- Two brake resistors must be carried, and helped to cool, between the two upright drive plates of a tracked carrier.
- Datum: midway between the plates, at the front bolts' centres; y runs back, z up.
- Drive plates: coated, inner faces at x = ±244 mm, welded in a jig. Each has two 9 mm holes for M8 bolts at y = 0 and 44, z = 0. Flange nuts 18 mm across go inside.
- The side beams' tops lie at z = -17, below the plates' inner faces.
- Resistors: 1 kg each, 335 x 60 mm, lying across the machine. Their M5 screws stand at x = ±158, y = 59 and 131.
- Heat: 275 W in each on a long descent.
- The part is slid in from behind after the plates are welded.
- Outdoors, with splashes and vibration. 100 a year.

The resistors shed heat through their feet, so the carrier should conduct and spread it. I choose 4 mm aluminium 5052, black anodised to radiate better, and fold it into a channel: a back 180 mm deep under both resistors and a leg down each drive plate.

It has to slide in between coated plates that are already welded. I make it 487.4 mm wide, which leaves 0.3 mm a side, and the bolts draw the legs up to the plates.

Each leg is 29 mm high with its holes 17 mm below the top face. The bend takes the first 8 mm, so the nut's 18 mm flange just sits on flat metal, and 3 mm remain below it. The leg ends 5 mm above the beam.

With the holes so near the bend, I drill them in a jig after folding, so the fold can't shift them. The four 5.5 mm resistor holes lie in the flat back and are cut by laser.

The part in FreeCAD (millimetres):

```python
"""Resistor bridge."""

import FreeCAD as App
import Part
from FreeCAD import Vector

SIDES = (1, -1)  # left, right
BOX = 40
BEAM_X = 230
BEAM_OUT = BEAM_X + BOX / 2
PLATE_T = 6
BRIDGE_Y, BRIDGE_BOLTS, BRIDGE_BOLT_Z = 285, 44, 147  # two bolts through the foot of each drive plate
BRIDGE_FRONT, BRIDGE_W, BRIDGE_T, BRIDGE_Z, BRIDGE_LEG = 250, 180, 4, 164, 29  # they hold the aluminium bridge that carries and cools the brake resistors
BRIDGE_PLAY = 0.3  # to each side as it slides in between the coated plates, which are welded in a jig; its bolts then draw the legs up
BRIDGE_HALF = BEAM_OUT - PLATE_T - BRIDGE_PLAY
RESISTOR_SCREW_X = 158
RESISTORS_Y = 358
RESISTOR_PITCH = 72


def mirrored(half):
    return half + [(-x, z) for x, z in reversed(half)]


def channel(width, leg, t, length):
    """A bent U along +y with its back's outside on z = 0 and its legs toward -z; inside radius t."""
    corners = mirrored([(width / 2, 0), (width / 2, -leg), (width / 2 - t, -leg), (width / 2 - t, -t)])
    points = [Vector(x, 0, z) for x, z in corners]
    section = Part.Face(Part.makePolygon(points + points[:1]))
    solid = section.extrude(Vector(0, length, 0))
    for z, radius in ((0, 2 * t), (-t, t)):
        bends = [e for e in solid.Edges
                 if abs(e.CenterOfMass.z - z) < 1e-6 and abs(e.CenterOfMass.x) > width / 4]
        solid = solid.makeFillet(radius, bends)
    return solid


def bridge_blank():
    """Its back is up, on z = 0; y runs back from between the resistors."""
    bridge = channel(2 * BRIDGE_HALF, BRIDGE_LEG, BRIDGE_T, BRIDGE_W)
    bridge.translate(Vector(0, BRIDGE_FRONT - RESISTORS_Y, 0))
    screws = [Part.makeCylinder(2.75, BRIDGE_T + 2, Vector(i * RESISTOR_SCREW_X, k * RESISTOR_PITCH / 2, -BRIDGE_T - 1))
              for i in SIDES for k in SIDES]
    return bridge.cut(screws)


BRIDGE_HOLES = [((s * BRIDGE_HALF, BRIDGE_Y - RESISTORS_Y + k * BRIDGE_BOLTS / 2, BRIDGE_BOLT_Z - BRIDGE_Z), (-s, 0, 0), 9, BRIDGE_T) for s in SIDES for k in SIDES]

part = bridge_blank()
for mouth, way, d, depth in BRIDGE_HOLES:
    part = part.cut(Part.makeCylinder(d / 2, depth, Vector(*mouth), Vector(*way)))

result = part
Part.show(result)
```
